- Job: the fixed half of an extending mirror shaft. It guides a slide, stops it at both ends and carries the handle.
- Datum: this part's front end; distances run rearward.
- Slide: 8 mm outside diameter. Its rear end lies at 171.5 mm when closed and moves 152.2 mm forward.
- On the slide's rear: a plug head, 9.12 mm across and 2 mm long, behind that end; and two spring shoes, reaching 18.5 mm forward of it, that need a 9.2 mm bore.
- The shoes are the outward stop and the plug head the inward one.
- A rubber handle with a 9.5 mm bore covers everything behind 50.5 mm.
- Loads: 50 N pull on the outward stop; 10 N sideways, 226 mm ahead of the datum, with the slide out.
- The slide goes in once and is never removed.
- Oily, damp surroundings. 200,000 a year.

The slide never has to come out, so the tube can be closed round it and needs no end collars. I take 10 mm stainless 304 tube with a 0.4 mm wall, which gives the 9.2 mm bore. It is sawn and polished, and both ends are rolled in after the slide is fitted. Plating could crack there; bare stainless has none.

The mouth closes to 8.06 mm. That leaves 0.06 mm of play on the slide, so the lip is its front bearing, and it blocks the shoes. The rear closes to 7 mm and stops the 9.12 mm plug head. Inside corner radii are 0.4 mm at the mouth and 0.8 mm at the rear. The length is 173.9 mm: 171.5 for the slide, 2 for the plug head and 0.4 for the end wall.

Where the handle begins, the sideways load gives 10 × 277 = 2,770 N mm over 27.8 mm³, or about 100 MPa.

CAD program (CadQuery, mm):

```python
"""Outer tube. Mouth on z = 0; both ends are rolled in."""

import cadquery as cq

INNER_D, OUTER_D = 8, 10
WALL = 0.4
OUTER_BORE = OUTER_D - 2 * WALL
INNER_L = 177
INNER_OUT = 5.5  # of the inner tube, when closed
MOUTH_D, MOUTH_R = INNER_D + 0.06, 0.4  # lip, rolled down onto the inner tube: front bearing, and the stop for the shoes
PLUG_HEAD = 2
HEEL_D, HEEL_R = 7, 0.8  # rolled-in rear of the outer tube: stops the plug, leads into the grip and lets its air out
OUTER_L = INNER_L - INNER_OUT + PLUG_HEAD + WALL

ro, ri, floor = OUTER_D / 2, OUTER_BORE / 2, OUTER_L - WALL
mouth_ro, heel_ro = MOUTH_R + WALL, HEEL_R + WALL

tube = (
    cq.Workplane("XZ")
    .moveTo(MOUTH_D / 2, 0)
    .lineTo(ro - mouth_ro, 0)
    .tangentArcPoint((mouth_ro, mouth_ro))
    .lineTo(ro, OUTER_L - heel_ro)
    .tangentArcPoint((-heel_ro, heel_ro))
    .lineTo(HEEL_D / 2, OUTER_L)
    .lineTo(HEEL_D / 2, floor)
    .lineTo(ri - HEEL_R, floor)
    .tangentArcPoint((HEEL_R, -HEEL_R))
    .lineTo(ri, WALL + MOUTH_R)
    .tangentArcPoint((-MOUTH_R, -MOUTH_R))
    .lineTo(MOUTH_D / 2, WALL)
    .close()
    .revolve(360, (0, 0, 0), (0, 1, 0))
)

result = tube
```
